In a belt-driven helicopter, two centrifugal shoes grip this rotating drum and so drive the belt pulley. Heights are from the drum's open lower edge.
- Shoes: 45.7 mm across at rest, height 2 to 10, with screw heads up to 12.2.
- Friction lining: 1 mm thick, 46 mm inside, 10 mm long, bonded in.
- Two bearings 8 × 16 × 5 on the drive shaft, at heights 16 to 21 and 35 to 40. The shaft is 10.4 mm thick below them.
- Pulley: bore M20 × 1, lower face at 21, upper face at 39.
- Torque 4 N m at up to 10,900 rpm, anticlockwise from above.
- A fixed bridge lies above height 43. The drum stands in an 88 mm air inlet, which it should block as little as possible.
- 100 are needed yearly.

The drum is round throughout, so it is turned from 6061-T6 bar. Aluminium keeps the spinning mass low, and the bonded lining takes the rubbing.

The drum is bored 48 mm for the lining and has a 3 mm wall. At 54 mm outside it leaves a 17 mm ring of the air inlet open all round. Its web starts at height 14, which clears the shoes' screw heads by 1.8 mm.

Above the web a 20 mm neck carries the pulley on an M20 × 1 thread, against a 26 mm shoulder at height 21. With this direction of rotation the belt's resistance tightens a right-hand thread, so no key is needed.

Both bearings share one straight bore of 16.04 mm, open at the top, with a shoulder at 16. The 0.04 mm of play is for retaining compound: a press fit would strain the thin threaded neck. The 14 mm hole below clears the shaft.

The part in CadQuery (millimetres):

```python
"""Clutch bell."""

import cadquery as cq

BEARINGS = {"MR126": (6, 12, 4), "MF126": (6, 12, 4), "F686": (6, 13, 5), "688": (8, 16, 5), "6900": (10, 22, 6), "6901": (12, 24, 6), "6805": (25, 37, 7)}
BOND = 0.04  # play on the diameter of a seat that is bonded with retaining compound
BONDED = {name: round(outside + BOND, 2) for name, (_, outside, _) in BEARINGS.items()}
BELT_W = 15
CLUTCH_D = 46
BELL_Z, BELL_D, BELL_TOP, BELL_NECK, LINER_T = 444, 54, 462, 20, 1
BELL_BEARING_Z = (460, 479)
BELT_Z = 474


def half_section(points):
    """What a turned piece is revolved from: corners (r, z), or (r, z, chamfer)."""
    spots, corners = [cq.Vector(p[0], p[1]) for p in points], []
    for k, p in enumerate(points):
        neighbours = (spots[k - 1], spots[(k + 1) % len(spots)])
        corners += [spots[k] + (n - spots[k]).normalized() * p[2] for n in neighbours] if len(p) > 2 else [spots[k]]
    return cq.Workplane("XZ").polyline([(c.x, c.y) for c in corners]).close()


web, top, seat, end = (z - BELL_Z for z in (BELL_TOP - 4, BELL_TOP, BELL_BEARING_Z[0], BELL_BEARING_Z[1] + 5))
shoulder = BELT_Z - BELT_W / 2 - 1.5 - BELL_Z
drum, neck, rings = CLUTCH_D / 2 + LINER_T, BELL_NECK / 2, BONDED["688"] / 2  # the pulley screws on the neck (M20 x 1), and the drive tightens it
bell = half_section([(drum, 0, 0.3), (BELL_D / 2, 0, 0.5), (BELL_D / 2, top, 2), (13, top), (13, shoulder), (neck, shoulder), (neck, end, 0.4),
                     (rings, end, 0.3), (rings, seat), (7, seat), (7, web), (drum, web)]).revolve(360, (0, 0, 0), (0, 1, 0))

result = bell
```
